Four of these spacers clamp a plastic valve plate to the metal base of a vacuum gripper, and a removable rubber pad hangs on them. Heights are in mm from the floor of the seat in the base.

- Seat: 4.8 bore, 0.8 deep, with an M3 thread below it.
- Screw: M3 x 14, head 5.5 across and 1.2 high, tightened to 0.4 N m (about 670 N). At least 4 must be in the thread. None of this force may reach the plastic.
- Plate: 5 mm hole, with a 7.7 mm counterbore from 5.1 up to the plate's top at 5.9. Each spacer holds it down against 11 N of work load plus the push of the seals.
- O-ring, 4.5 x 1.5, round the spacer between 0.8 and 2.0.
- Pad: a rubber eye, 4.8 bore and 1.1 thick, sits on the plate. It is pushed on and peeled off over the screw head.
- The board lies at 13.1. Keep the screw head at least 1.5 below it.

Yearly need: 6,000.

Every feature is round and on one axis, so the part is turned from 6061-T6 bar and anodised.

The screw force runs straight through the metal to the seat. The foot is the weakest place: inside its 0.3 mm chamfer and outside the 3.2 mm bore, 5.2 mm² carries 670 N, which is 129 MPa against a yield of about 240.

The 4.7 mm spigot centres in the seat and stretches the O-ring slightly, so the ring stays on during assembly. A flange 7.4 mm across and 0.8 thick fills the counterbore's depth and holds the plate on 21 mm².

Above it, a waist of 5 mm, 1.1 high, takes the rubber eye. The 6 mm post over the waist retains the eye by 0.5 mm all round, yet lets it stretch past. It is also wider than the screw head, so the head doesn't catch the pad.

At 9.8 mm long, the sleeve leaves 4.2 mm of screw in the thread and the head 2.1 mm below the board.

CAD program (build123d, mm):

```python
"""Sleeve."""

from build123d import *

BASE_H = 5.5
CHAMBER_DEPTH = 1.5
STUD_L, STUD_GAP = 8, 1  # room under the valve plate for a vacuum fitting screwed through the base, and for air over its end
SEAT_D, SEAT_DEPTH = 4.8, 0.8  # pilot and stop of a sleeve
GASKET_T = 2
GASKET_SQUEEZE = 0.5
PAD_H = 7.3
PLATE_WALL = 1.6
SLEEVE_D, SLEEVE_PROUD, SLEEVE_EDGE = 6, 1.7, 0.1
SLEEVE_BORE, SPIGOT_PLAY, SPIGOT_LEAD = 3.2, 0.1, 0.3
FLANGE_D = 7.4
FLANGE_T = 0.8
WAIST_D, WAIST_H = 5, 1.1
DECK_Z = BASE_H + PAD_H
FLOOR_Z = BASE_H - CHAMBER_DEPTH
PLATE_Z = FLOOR_Z + GASKET_T - GASKET_SQUEEZE
RIM_H = STUD_L + STUD_GAP - PLATE_Z
PLATE_H = RIM_H + PLATE_WALL
SLEEVE_Z = BASE_H - SEAT_DEPTH
HEAD_Z = DECK_Z + SLEEVE_PROUD
SLEEVE_L = HEAD_Z - SLEEVE_Z
SPIGOT_D, SPIGOT_L = SEAT_D - SPIGOT_PLAY, PLATE_Z + PLATE_H - FLANGE_T - SLEEVE_Z
ON_FLOOR = (Align.CENTER, Align.CENTER, Align.MIN)
HANGING = (Align.CENTER, Align.CENTER, Align.MAX)

waist_z = SPIGOT_L + FLANGE_T
with BuildPart() as sleeve:
    Cylinder(SPIGOT_D / 2, SPIGOT_L, align=ON_FLOOR)
    chamfer(sleeve.edges().group_by(Axis.Z)[0], SPIGOT_LEAD)
    # flange, waist and post
    with Locations((0, 0, SPIGOT_L)):
        Cylinder(FLANGE_D / 2, FLANGE_T, align=ON_FLOOR)
    chamfer(sleeve.edges().filter_by(GeomType.CIRCLE).group_by(SortBy.RADIUS)[-1], SLEEVE_EDGE)
    with Locations((0, 0, waist_z)):
        Cylinder(WAIST_D / 2, WAIST_H, align=ON_FLOOR)
    with Locations((0, 0, SLEEVE_L)):
        Cylinder(SLEEVE_D / 2, SLEEVE_L - waist_z - WAIST_H, align=HANGING)
    chamfer(sleeve.edges().group_by(Axis.Z)[-1], SLEEVE_EDGE)
    Hole(SLEEVE_BORE / 2)

result = sleeve.part
```
